- Joins a door leaf to its bracket inside a steel enclosure; the door turns 120° by hand.
- Datum: top face of the bracket's upper ear, on the upright hinge axis.
- The bracket is 47 high over its two ears, each 3 thick. The leaf between them is 40 high. All bores are 10, and may carry up to 80 µm of powder coat.
- The pin goes in from above once the door is in place, and has to stay there in use but come out again for service.
- Room: 54.9 above the datum at the upper hinge. The end wall is 11.4 from the axis. Higher up the way is narrower: from 36.5 above the datum the end of a stiffening angle is 9 from the axis, and from 38.5 a flange on the end wall's side is 9.8 from it.
- Load: 530 N across the axis at worst, with the open door shoved against its stop.
- Indoors, -5 to 40 °C. Two per enclosure, 2,000 a year.

The bores set the diameter, not strength: in double shear 530 N gives 265 / 74 mm² = 3.6 MPa. At 9.7 the pin has 0.3 of play, of which 0.14 is left if 80 µm of coat gets into a bore.

A head of 14 x 2 rests on the upper ear, so the pin can't drop. Below the lower ear a groove, 8 in diameter and 1.05 wide, takes a standard E-clip, which keeps the pin from working upwards and comes off with a simple tool. The groove starts 47.6 under the head, 0.6 past the bracket, so that paint on the ears doesn't stop the clip going in. About 2 of pin beyond the groove backs the clip.

Overall length is 52.6, which still lifts out under the 54.9 of headroom. On the way up the head, 7 in radius, passes the stiffening angle with 2 to spare.

It is turned from free-cutting bar, as a plain round part with one groove, then tumbled and zinc plated against rust. A 0.6 chamfer at the tip helps it find the three bores.

CAD program (build123d, mm):

```python
"""Hinge pin."""

from build123d import *

PLATE = 3
PIN_BORE, PIN_PLAY = 10, 0.3
PIN_D = PIN_BORE - PIN_PLAY
PIN_HEAD, PIN_HEAD_HIGH = 14, 2
PIN_TAIL = 2
CLIP_GROOVE = 8
CLIP_THICK = 1
CLIP_GROOVE_WIDE = 1.05  # DIN 6799
CLIP_PLAY = 0.6
LEAF_WIDTH = 40
LEAF_PLAY = 1  # between the bracket's ears
BRACKET_HIGH = LEAF_WIDTH + LEAF_PLAY + 2 * PLATE
TIP = 0.6  # lead-in chamfer
UP = (Align.CENTER, Align.CENTER, Align.MIN)
DOWN = (Align.CENTER, Align.CENTER, Align.MAX)


def pin_length(grip):
    return grip + CLIP_PLAY + CLIP_THICK + PIN_TAIL


grip = BRACKET_HIGH

with BuildPart() as pin:
    Cylinder(PIN_HEAD / 2, PIN_HEAD_HIGH, align=UP)
    Cylinder(PIN_D / 2, pin_length(grip), align=DOWN)
    ends = pin.edges().filter_by(GeomType.CIRCLE).sort_by(Axis.Z)
    chamfer([ends[0], ends[-1]], TIP)
    with BuildSketch(Plane.XY.offset(-grip - CLIP_PLAY)):  # DIN 6799 groove
        Circle(PIN_D / 2)
        Circle(CLIP_GROOVE / 2, mode=Mode.SUBTRACT)
    extrude(amount=-CLIP_GROOVE_WIDE, mode=Mode.SUBTRACT)

result = pin.part
```
